This is the core of a wheel that throws table tennis balls at up to 18,000 rpm. It carries a natural rubber tyre, 48 in outside diameter and 15 wide, which must not creep, lift or come off as balls are driven from its rim. It sits on a 6 mm brass shaft with a flat 2.5 from the axis. From the shaft's shoulder the flat runs from 6.8 to 14.8, and a screw with a 7 mm washer clamps the hub against the shoulder, which is 9 across. The motor behind it gives only 0.011 N m, so a light wheel runs up sooner. Need: 5,000 a year.

The tyre's hold decides the shape. About 5 g of rubber lies outside the hub's rim, and at 18,000 rpm it pulls outward with 0.005 x 1,885² x 0.023 = 410 N. The rim is 43 across and 11 wide, so a bond there sees at most 0.28 MPa. The rubber is moulded round the hub on a sprayed bonding primer. It also grips behind the T-shaped rim, and its two sides join through twelve 3.2 holes in the web, so it stays on if the bond fails in places.

PA6 takes the heat of curing and bonds well to primed rubber. Injection moulding gives rim, web and holes in one step, parted in the middle. The web is only 2.5 thick, to keep the wheel light.

The 11 mm boss is 15 long. Its bore is 6.06, with a flat in the outer half only, where the shaft has one.

The model, in FreeCAD:

```python
"""Wheel hub. The origin is on the axis, in the middle of its length; the end at z = -7.5 bears on the shaft's shoulder."""

import FreeCAD as App
import Part
from FreeCAD import Vector

WALL = 2.5
WHEEL_W = 15
WHEEL_BOSS_D = 11
WHEEL_RIM = (19.5, 21.5, 11)  # the tyre is bonded to this band and locked round it: radii, width
WHEEL_KEYS, WHEEL_KEY_R, WHEEL_KEY_D = 12, 17.6, 3.2  # its two sides join through these holes
SHAFT_D = 6
SHAFT_FLAT = 2.5


def turned(profile):
    """A solid of revolution from (radius, place along the axis), about z."""
    points = [Vector(r, 0, z) for r, z in profile]
    face = Part.Face(Part.makePolygon(points + points[:1]))
    return face.revolve(Vector(0, 0, 0), Vector(0, 0, 1), 360)


half, boss, web, (inner, outer, band_w) = WHEEL_W / 2, WHEEL_BOSS_D / 2, WALL / 2, WHEEL_RIM
side = [(boss - 0.2, half), (boss, web), (inner, web), (inner + 0.1, band_w / 2), (outer - 0.5, band_w / 2), (outer - 0.1, band_w / 2 - 0.4)]
hub = turned([(0, half), *side, (outer, 0), *((r, -z) for r, z in reversed(side)), (0, -half)])

key = Part.makeCylinder(WHEEL_KEY_D / 2, WALL, Vector(WHEEL_KEY_R, 0, -web))
keys = [key.rotated(Vector(0, 0, 0), Vector(0, 0, 1), i * 360 / WHEEL_KEYS) for i in range(WHEEL_KEYS)]

# round below z = 0, with the shaft's flat above it
bore = Part.makeCylinder(SHAFT_D / 2 + 0.03, WHEEL_W, Vector(0, 0, -half))
bore = bore.cut(Part.makeBox(SHAFT_D, SHAFT_D, half, Vector(SHAFT_FLAT + 0.03, -SHAFT_D / 2, 0)))

hub = hub.cut(keys + [bore]).removeSplitter()

result = hub
Part.show(result)
```
